One sheet has to serve both halves of a stepper's rotor. Each half is a pack 18.5 mm long, with a 3 mm magnet ring, 47 mm across, between them. The rear pack is the front one turned over about the keyway's centre line, and its teeth must then stand exactly half a pitch off the front pack's.

From the shaft axis: the shaft's seat is 20.06 mm across, with one keyway along +x, 5 mm wide, its floor 8.7 mm from the axis. A shaft collar 23 mm across bears on the outer end of one pack. The stator's bore is 50.2 mm, with teeth at 7.2° pitch, and the air gap is 0.1 mm. Holding torque is 4.5 N m, top speed 2,000 rpm.

Packs should reach assembly ready to handle. Well over a million sheets a year, for 20,000 rotors.

The half-pitch offset comes from where the tang sits. A 4.96 mm wide tang in the bore runs in the keyway, and the nearest tooth gap lies 1.8° from its centre, a quarter of the 7.2° pitch. Turned over, that gap lies 1.8° on the other side, so the packs stand 3.6° apart. One die then makes both halves.

The sheets are stamped from 0.5 mm electrical steel, 37 to a pack. The 50 gaps are 2 mm wide and 1.5 mm deep, which leaves teeth about 1.1 mm wide at the rim.

Four half-sheared pegs, 3 mm across and 0.25 mm high, press into the next sheet and lock the pack. They lie 16.5 mm from the axis, clear of the shaft's collar. The pegs point outward, so none stands against the magnet.

The 20 mm bore presses on its seat by 0.06 mm. The tang's tip stays 0.2 mm off the keyway floor, so the round seat does the centring. The 50 mm outside is ground true on the shaft.

The model, in CadQuery:

```python
"""Rotor lamination."""

import math
import cadquery as cq

SHEET = 0.5
ROTOR_D = 50
ROTOR_TEETH = 50
TOOTH_PITCH = 360 / ROTOR_TEETH
TOOTH_GAP = 2
ROTOR_TOOTH_H = 1.5
TANG_W = 5
TANG_TIP = 8.9
TANG_PLAY = 0.04
INTERLOCKS, INTERLOCK_AT, INTERLOCK_D, INTERLOCK_H, INTERLOCK_PRESS = 4, 16.5, 3, 0.25, 0.02  # half-sheared pegs that lock the sheets into packs
SEAT_D = 20


def polar(radius, degrees):
    return radius * math.cos(math.radians(degrees)), radius * math.sin(math.radians(degrees))


def rotor_gap_angles():
    """A quarter of a pitch off the tang, so that a pack which is turned over stands half a tooth off the other."""
    return [(k + 1 / 4) * TOOTH_PITCH for k in range(ROTOR_TEETH)]


def interlock_points():
    return [polar(INTERLOCK_AT, (k + 0.5) * 360 / INTERLOCKS) for k in range(INTERLOCKS)]


tang = (
    cq.Workplane("XY")
    .box(TANG_W, TANG_W - TANG_PLAY, SHEET, centered=(False, True, False))
    .translate((TANG_TIP, 0, 0))
)

lamination = (
    cq.Workplane("XY")
    .circle(ROTOR_D / 2)
    .circle(SEAT_D / 2)
    .extrude(SHEET)
    .union(tang)
    .pushPoints([
        cq.Location((0, 0, 0), (0, 0, 1), a) * cq.Location((ROTOR_D / 2, 0, 0))
        for a in rotor_gap_angles()
    ])
    .slot2D(2 * ROTOR_TOOTH_H, TOOTH_GAP)
    .cutThruAll()
    .pushPoints(interlock_points())
    .circle((INTERLOCK_D + INTERLOCK_PRESS) / 2)
    .extrude(SHEET + INTERLOCK_H)
    .pushPoints(interlock_points())
    .circle(INTERLOCK_D / 2)
    .cutBlind(INTERLOCK_H)
)

result = lamination
```
